Over the door of a round-topped oak cupboard in the style of 1750 goes a curved moulding, which must also hide the raw front edge of the roof. Taking the arch's centre as datum, it lies on the flat face of a plywood former with an inner radius of 165, round which the 4 mm roof skin ends at a radius of 198; the door's own arch, radius 162, lies flush with that face and swings outward. At both feet it meets straight lengths of cornice that run outward level, from the height of the centre to 33 above it, and will copy whatever section is chosen. The rooms are damp in summer and dry in winter, and 20 arches a year are needed.

Sawn from a board, a half ring has short grain somewhere along its curve, and a thin moulded edge would break there. This one is glued up from about 20 oak leaves bent over a form, so the grain follows the arch. A leaf 1.8 thick bent to a radius of 165 is strained 1.8/(2 × 165) = 0.55 %, which oak takes.

The ring runs from radius 165 to 198, so it covers both the former and the edge of the roof skin. Its section is 2 thick at the inner edge, beside the door, then a hollow of radius 16 and a small round carry it out to 20 at the top. No part is undercut, so straight, ball and round-over cutters can shape it from the front; the straight one cuts the square steps.

The feet are not cut at 45°, because a curve meets a straight length there. The joint runs from the inner edge, 165 out, to where the two outer edges cross, 195.2 out and 33 up. Between these points the arch's foot bows out towards the straight length, by 0.47 at the middle, on a radius of 536. With a straight cut, the lines of the straight lengths would lie up to 0.6 lower than the arch's between the ends of the joint; on this curve they meet to about 0.01. The designer of the straight lengths is asked to hollow their ends to the same radius, 0.47 deep at the middle, as straight ends would foul the arch. The model has only the arch, and doesn't show the straight lengths.

CAD program (OpenSCAD, mm):

```openscad
// Cornice arch, lying on its back: its centre is the origin, +Y is up and +Z is the front.

$fn = 96;

CUP_W = 410;
ARCH_R = 165;
CORNICE_H = 33;
CORNICE_T = 20;
CORNICE_FOOT = 3;
MITRE_RUN = sqrt(pow(ARCH_R + CORNICE_H, 2) - pow(CORNICE_H, 2)) - ARCH_R;
MITRE_MID = sqrt(pow(ARCH_R + CORNICE_H / 2, 2) - pow(CORNICE_H / 2, 2)) - ARCH_R;  // the run at half height

ARC_STEPS = 24;
eps = 0.01;

// Points from p to q about the centre c, the short way round
function arc(c, p, q) =
    let (
        r = norm(p - c),
        start = atan2(p.y - c.y, p.x - c.x),
        end = atan2(q.y - c.y, q.x - c.x),
        sweep = (end - start + 540) % 360 - 180
    )
    [for (i = [0 : ARC_STEPS])
        let (a = start + sweep * i / ARC_STEPS)
        c + r * [cos(a), sin(a)]];

// Centre of an arc of radius r, on the right of the way from p to q
function radius_centre(p, q, r) =
    let (d = q - p)
    (p + q) / 2 + [d.y, -d.x] * sqrt(r * r / (d * d) - 1 / 4);

// Centre of the circle through three points
function circle_centre(p, q, s) =
    let (
        u = q - p,
        v = s - p,
        k = 2 * (u.x * v.y - u.y * v.x)
    )
    p + [v.y * (u * u) - u.y * (v * v), u.x * (v * v) - v.x * (u * u)] / k;

// Cornice section, its inner edge at x = 0
module section() {
    cove_top = [22, 15];
    cove_foot = [7, CORNICE_FOOT];

    polygon(concat(
        [[0, 0], [CORNICE_H, 0], [CORNICE_H, CORNICE_T], [29, CORNICE_T], [29, 18]],
        arc([28, 15], [28, 18], [25, 15]),
        arc(radius_centre(cove_top, cove_foot, 16), cove_top, cove_foot),
        [[4, CORNICE_FOOT], [4, 2], [0, 2]]
    ));
}

// Mitre at the right foot, bowed to meet the straight length line for line
module mitre() {
    foot = [ARCH_R, 0];
    middle = [ARCH_R + MITRE_MID, CORNICE_H / 2];
    top = [ARCH_R + MITRE_RUN, CORNICE_H];

    translate([0, 0, -eps])
        linear_extrude(CORNICE_T + 2 * eps)
            polygon(concat(
                arc(circle_centre(foot, middle, top), foot, top),
                [
                    [ARCH_R + 2 * MITRE_RUN, 2 * CORNICE_H],
                    [CUP_W, 0],
                    [CUP_W, -eps],
                    [ARCH_R - eps, -eps]
                ]
            ));
}

difference() {
    // Cornice section, swept round the half circle
    rotate_extrude(angle = 180, $fn = 360)
        translate([ARCH_R, 0])
            section();

    // Mitres at the two feet
    for (side = [0, 1])
        mirror([side, 0, 0])
            mitre();
}
```
